Splash water (IP54) must stay out of the gap between a door-lock actuator's housing and its plunger, which moves out 16 mm. Along the common axis, with the housing's front wall at zero and the plunger in, the fixed nose is 19.2 mm across with a 21 mm lip from −5.2 to −4.4 mm, and a flange leaves room only ahead of −2.4 mm; the plunger has a 16 mm collar from −19.9 to −18.6 mm and a 19.2 mm disc from there to −17.5 mm. A 15.4 mm sleeve stands inside as far as −12 mm, and a panel lies 17 mm below the axis. The seal should resist the motion by no more than about 3 N from −40 to 80 °C, and the air inside is vented elsewhere. 200,000 a year are fitted by hand or machine.

A rubbing seal would cost too much force, so the gap is closed by a folded boot fixed at both ends. EPDM of 40 Shore A stays soft in the cold and stands damp.

The three folds are 28.8 mm across, 2.6 mm clear of the panel. Their six flanks of 2.9 mm and five bends hold about 30 mm of wall in 8 mm of length. At full stroke that length grows to 24 mm, so the rubber unfolds and hardly stretches. The 0.8 mm wall keeps the pull low.

Each cuff is 1 mm smaller in diameter than its seat, a stretch of 5 to 7 percent. The rear one closes behind the lip, the front one grips the collar with the disc behind it.

The boot is moulded round a core and stripped off, so the valleys are kept as wide as 18.2 mm, and the bends are full half rounds. Small tabs help to pull the cuffs on.

CAD program (FreeCAD, mm):

```python
"""Boot. Each fold is two half rounds, as wide as its pitch allows."""

from math import sin, tan
import FreeCAD as App
import Part
from FreeCAD import Vector

NOSE_R = 9.6
NOSE_L = 5.8
LIP_R = 10.5
LIP_L = 1.4
COLLAR_R = 8
DISC_R, DISC_Y = 9.6, (-18.6, -17.5)  # it lies in the boot's front cuff
BOOT_Y, CUFF_R, FRONT_CUFF_R, BEAD_R, BEAD_H = (-19.6, -2.4), 11.5, 12.4, 10.3, 0.6
FOLDS, FOLD_R, FOLD_Y, FOLD_PITCH = 3, 14.4, -8.6, 3.2
TAB_W, TAB_L, TABS = 2.5, 3.5, [(-4.4, 15), (-18.7, 14)]
BOOT_T, CUFF_GRIP = 0.8, 0.5
VALLEY_R = DISC_R - CUFF_GRIP  # valleys and rear cuff stretch by less than half to leave the core


def fillet_polyline(path, points, radius):
    """Carry the path on from the first point to the last, with a radius at each corner between."""
    points = [Vector(*p) for p in points]
    last = points[0]
    for before, corner, after, r in zip(points, points[1:], points[2:], radius):
        back, ahead = (before - corner).normalize(), (after - corner).normalize()
        half = back.getAngle(ahead) / 2
        start = corner + back * (r / tan(half))
        middle = corner + (back + ahead).normalize() * (r / sin(half) - r)
        end = corner + ahead * (r / tan(half))
        path += [Part.LineSegment(last, start).toShape(), Part.Arc(start, middle, end).toShape()]
        last = end
    path.append(Part.LineSegment(last, points[-1]).toShape())


def join_rounds(path, rounds):
    """Carry the path on through the half rounds, with a line from each to the next."""
    path.append(Part.Arc(*rounds[0]).toShape())
    for before, after in zip(rounds, rounds[1:]):
        path += [Part.LineSegment(before[-1], after[0]).toShape(), Part.Arc(*after).toShape()]


def half_round(x, y, way, skin):
    """Top, middle and bottom of a bend's arc."""
    r = bend + way * skin
    return [Vector(x, y + r, 0), Vector(x + way * r, y, 0), Vector(x, y - r, 0)]


bend = FOLD_PITCH / 4
valley, crest = VALLEY_R + BOOT_T / 2 + bend, FOLD_R - BOOT_T / 2 - bend
bends = [(crest if k % 2 else valley, FOLD_Y + 2 * bend * (1 - k), 1 if k % 2 else -1) for k in range(2 * FOLDS + 1)]
outer, inner = ([half_round(*b, skin) for b in bends] for skin in (BOOT_T / 2, -BOOT_T / 2))

# Rear cuff, stretched on the nose behind its lip; front cuff with its bead, stretched on the collar before the disc
lip, seat, collar = (r - CUFF_GRIP for r in (LIP_R, NOSE_R, COLLAR_R))
rear, front = inner[1][0], inner[-2][-1]
profile = []
fillet_polyline(
    profile,
    [rear, (VALLEY_R, rear.y), (VALLEY_R, -NOSE_L), (lip, -NOSE_L), (lip, LIP_L - NOSE_L), (seat, LIP_L - NOSE_L),
     (seat, BOOT_Y[1]), (CUFF_R, BOOT_Y[1]), (CUFF_R, outer[0][0].y), outer[0][0]],
    [bend + BOOT_T / 2, 0.4, 0.3, 0.1, 0.2, 0.6, 0.6, 0.6],
)
join_rounds(profile, outer)
fillet_polyline(
    profile,
    [outer[-1][-1], (FRONT_CUFF_R, outer[-1][-1].y), (FRONT_CUFF_R, BOOT_Y[0] + BEAD_H), (BEAD_R, BOOT_Y[0] + BEAD_H),
     (BEAD_R - BEAD_H, BOOT_Y[0]), (collar, BOOT_Y[0]), (collar, DISC_Y[0]), (VALLEY_R, DISC_Y[0]), (VALLEY_R, front.y), front],
    [0.8, 1.1, 0.6, 1.2, 0.4, 0.2, 0.1, bend + BOOT_T / 2],
)
join_rounds(profile, [arc[::-1] for arc in inner[-2:0:-1]])
boot = Part.Face(Part.Wire(profile)).revolve(Vector(0, 0, 0), Vector(0, 1, 0), 360)

for y, reach in TABS:  # to pull the cuffs on
    root = CUFF_R - 0.7
    tab = Part.makeBox(TAB_W, TAB_L, reach - root, Vector(-TAB_W / 2, y - TAB_L / 2, root))
    tab = tab.makeFillet(0.3, [e for e in tab.Edges if abs(e.tangentAt(e.FirstParameter).x) > 0.9])
    boot = boot.fuse([tab, tab.mirror(Vector(0, 0, 0), Vector(0, 0, 1))])

result = boot
Part.show(result)
```
